- Dark pane in a robot's face. It hides the camera's body but leaves the lenses free.
- Datum: the face's middle line and the floor.
- It is glued into a pocket 4 mm deep. Corners of the pocket, as half width and z: (29, 1092), (37, 1054), (23, 987).
- A slot 26 wide and 91 high, centred at z 1039, is open behind it.
- Lenses on the middle line: z 1075, 1052 and 1001, 7 mm across; z 1022, 9 mm across. Their fronts stand 0.3 mm above the pocket's floor.
- Each lens sees up to 48° off its axis, in the corners of its picture, and nothing may cut into that.
- Wiped clean now and then. Ten a year.

Tinted acrylic hides the camera's body, but a tinted pane in front of the lenses would dim and distort the picture. So each lens gets an opening of its own.

The openings are 6 mm larger than the lenses, 3 mm all round. With a 2 mm sheet the lens front lies 1.7 mm behind the outer face, so atan(3 / 1.7) = 60° stays free from its rim. A 3 mm sheet on 0.1 mm of glue would leave only atan(3 / 2.8) = 47° with the same openings and cut into the picture. At least 7 mm of acrylic remains between two openings.

Openings with only 2 mm all round would be too tight for real sheet. For 48° the lens front could then lie at most 2 / tan 48° = 1.8 mm behind the outer face, which leaves 0.1 mm for glue and thickness together. Sheet sold as 2 mm can be 2.2 mm thick; on 0.1 mm of glue only atan(2 / 2.0) = 45° would stay free, and the pane would cut into the corners of the picture. With 3 mm all round, atan(2.7 / 2.0) = 53° stays free on such a sheet, even with the pane 0.3 mm off centre.

The outline follows the pocket with a gap of 0.3 mm. With 2 mm round the lenses, even a pane of exactly 2 mm would have to be centred in it to about 0.1 mm when it is glued, or it would cut into the corners of the picture; with 3 mm it may lie anywhere in that gap. The pane rests on the ledge round the camera's slot, which is also the glue face, and its front lies 2 mm below the face, out of the way of scratches. Laser cutting gives outline and openings in one go, with clean edges and no tool.

CAD program (build123d, mm):

```python
"""Window."""

from build123d import *

COVER_GAP = 0.3
FACE_Y = -70
WINDOW, WINDOW_T, WINDOW_SINK = ((29, 1092), (37, 1054), (23, 987)), 2, 4
LENSES = ((1075, 7), (1052, 7), (1022, 9), (1001, 7))
LENS_ROOM = 3  # all round; keeps 48 degrees free with a 2.2 mm sheet on 0.1 mm of glue
CUT = Mode.SUBTRACT


def both_sides(half):
    """A symmetric outline from its right half."""
    return [*half, *((-x, z) for x, z in half[::-1] if x)]


def front_at(y):
    """The plane at that depth, with x to the right and z up; it looks toward -y."""
    return Plane.XZ.offset(-y)


with BuildPart() as window:
    with BuildSketch(front_at(FACE_Y + WINDOW_SINK)):
        Polygon(*both_sides(WINDOW)[::-1], align=None)
        offset(amount=-COVER_GAP, kind=Kind.INTERSECTION)
        for z, d in LENSES:
            with Locations((0, z)):
                Circle(d / 2 + LENS_ROOM, mode=CUT)
    extrude(amount=WINDOW_T)

result = window.part
```
